A drag chain brings leads and hoses to a moving bridge. Its moving end needs a carrier on the bridge's right foot.

Datum: the middle of the foot's top face, x to the right, z up, y along the travel. A block stands on the foot up to x 30. Two of the foot's M5 screws are at x 38, y ±47, and can be longer. The carriage below is 100 mm wide, and screw heads on its flank reach x 53. From the foot down, everything beyond that is free as far as x 141, where a motor on the bridge, with its lead exits, hangs down to z -95.

The chain's end link is 58 mm wide in x and 40 mm long. It must lie flat, centred at x 100, y 0, with its underside at z -140. It has two holes for M4 screws from above, 24 mm apart in x; below it there is no room for a nut spanner. Chain and leads weigh and pull about 20 N. Build rate is 60 a year.

The chain sits 140 mm below the foot and outside the carriage, so the bracket steps out, down and out again. One strip of S235, laser cut and folded twice, does this without a weld. It is powder coated.

The top flange starts at x 31, beside the block, and shares the foot's two screws through 6 mm holes. The leg stands at x 56 to 60, 3 mm clear of the screw heads. The lower flange runs to x 129, the outer edge of the link.

At 4 mm the sheet takes an M4 thread of nearly six turns, so the link is screwed down from above with no nuts. Strength asks for far less: 20 N acting 42 mm from the leg gives about 3 MPa over the width of 110 mm. That width reaches past both foot screws.

The threads are drilled and tapped in a jig.

The model, in CadQuery:

```python
"""Y chain bracket."""

import cadquery as cq

WIDTH = 1800
PEDESTAL_W = 270
WALL_T = 60
WALL_Z = 1390
WALL_X = (WALL_T / 2, WIDTH - PEDESTAL_W + WALL_T / 2)
RAIL = 40
CAR_L = 110
CAR_W = 100
CAR_TOP = 36
CAR_HOLES = (94, 76)
RISER_Z = WALL_Z + RAIL / 2 + CAR_TOP
RISER_W = 60
RISER_FOOT_T = 8
CHAIN_W = 58
CHAIN_HOLES = 24
BRACKET_T = 4
Y_CHAIN_X = 1660
Y_BRACKET_Z = 1310


def span(size, middle=0):
    return middle - size / 2, middle + size / 2


Y_BRACKET_DROP = Y_BRACKET_Z - RISER_Z - RISER_FOOT_T
Y_BRACKET_HOLES = [(x, 0) for x in span(CHAIN_HOLES, Y_CHAIN_X - WALL_X[1])]

leg = CAR_W / 2 + 6
start = RISER_W / 2 + 1
end = Y_CHAIN_X - WALL_X[1] + CHAIN_W / 2

part = (
    cq.Workplane("XZ")
    .polyline([
        (start, 0),
        (leg, 0),
        (leg, Y_BRACKET_DROP),
        (end, Y_BRACKET_DROP),
        (end, Y_BRACKET_DROP + BRACKET_T),
        (leg + BRACKET_T, Y_BRACKET_DROP + BRACKET_T),
        (leg + BRACKET_T, BRACKET_T),
        (start, BRACKET_T),
    ])
    .close()
    .extrude(CAR_L / 2, both=True)
)

# each bend has an inside radius of the sheet's thickness
for x, z, radius in [
    (leg, 0, BRACKET_T),
    (leg + BRACKET_T, BRACKET_T, 2 * BRACKET_T),
    (leg + BRACKET_T, Y_BRACKET_DROP + BRACKET_T, BRACKET_T),
    (leg, Y_BRACKET_DROP, 2 * BRACKET_T),
]:
    part = part.edges("|Y").edges(cq.selectors.NearestToPointSelector((x, 0, z))).fillet(radius)

part = (
    part
    .copyWorkplane(cq.Workplane("XY", origin=(0, 0, BRACKET_T)))
    .pushPoints([(CAR_HOLES[1] / 2, y) for y in span(CAR_HOLES[0])])
    .hole(6, BRACKET_T)
    .copyWorkplane(cq.Workplane("XY", origin=(0, 0, Y_BRACKET_DROP + BRACKET_T)))
    .pushPoints(Y_BRACKET_HOLES)
    .hole(4, BRACKET_T)
)

result = part
```
